An operator sets a soldering iron's coarse height by loosening a clamp, sliding the barrel and tightening it again. This part is the removable front half.

- Barrel: 17 mm diameter, aluminium, anodised.
- Rear half: 34 mm wide and 9.5 mm high at the joint, with its face 0.3 mm behind the barrel's axis. It has M3 threads at ±13 mm, at mid-height.
- The iron is put in place with this part off, so it must come away forwards.
- A 10 N knock at the tip, up to 168 mm below, must not shift the iron.
- The part rides on a sprung slide whose weight adds to the soldering force.
- Yearly need: 800.

The lever decides how hard this part must pull. A 10 N knock at 168 mm is 1.7 N m, resisted over half the 9.5 mm height: 1,680 / 4.75 = 354 N in all. Two M3 screws at 500 N each cover that nearly three times.

The shape is a 34 x 9.5 mm bar reaching 11 mm in front of the axis, with half the 17 mm bore in its back. Its rear face stops 0.3 mm short of the axis, so 0.6 mm stays open for clamping. Screw heads sink 3.2 mm into counterbores.

In front of the bore only 2.5 mm of metal remains. That saves sprung weight but makes it the weak section, so the screws are held to about 0.3 N m, and the part is to be tested at that torque.

It is milled from 6061-T6 and anodised. The front corners are bevelled for the operator's fingers.

CAD program (build123d, mm):

```python
"""Iron cap. Origin on the iron's axis, at the lower face."""

from build123d import *

BREAK = 0.3  # edge break
CLEAR = {2: 2.4, 2.5: 2.9, 3: 3.4, 4: 4.5}
COUNTERBORE = {2: (4.4, 2.1), 2.5: (5, 5.5), 3: (6.5, 3.2), 4: (7.5, 4.2)}
SLIDE_W = 34
ROW = 13  # from the iron's axis to the screw on each side
CAP_W, CAP_FRONT, CAP_GAP = 9.5, 11, 0.6
BARREL_D = 17
TOP = (Align.CENTER, Align.CENTER, Align.MAX)


def facing(way, *points):
    return Locations(*[Plane(origin=p, z_dir=way) for p in points])


def bore(d, depth):
    Cylinder(d / 2, depth, align=TOP, mode=Mode.SUBTRACT)


def counterbored(m, depth, d=None, sink=None):
    bore(CLEAR[m], depth)
    bore(d or COUNTERBORE[m][0], sink or COUNTERBORE[m][1])


def break_rims(part, size=BREAK):
    """Chamfers the outline at the lowest and the highest face."""
    faces = part.faces().sort_by(Axis.Z)
    chamfer(faces[0].outer_wire().edges() + faces[-1].outer_wire().edges(), size)


with BuildPart() as part:
    with BuildSketch() as plan:
        with Locations((0, -CAP_GAP / 2)):
            Rectangle(SLIDE_W, CAP_FRONT - CAP_GAP / 2, align=(Align.CENTER, Align.MAX))
        chamfer(plan.vertices().group_by(Axis.Y)[0], 2 * BREAK)
        Circle(BARREL_D / 2, mode=Mode.SUBTRACT)
    extrude(amount=CAP_W)
    break_rims(part)
    with facing((0, -1, 0), *[(s * ROW, -CAP_FRONT, CAP_W / 2) for s in (-1, 1)]):
        counterbored(3, CAP_FRONT)

result = part.part
```
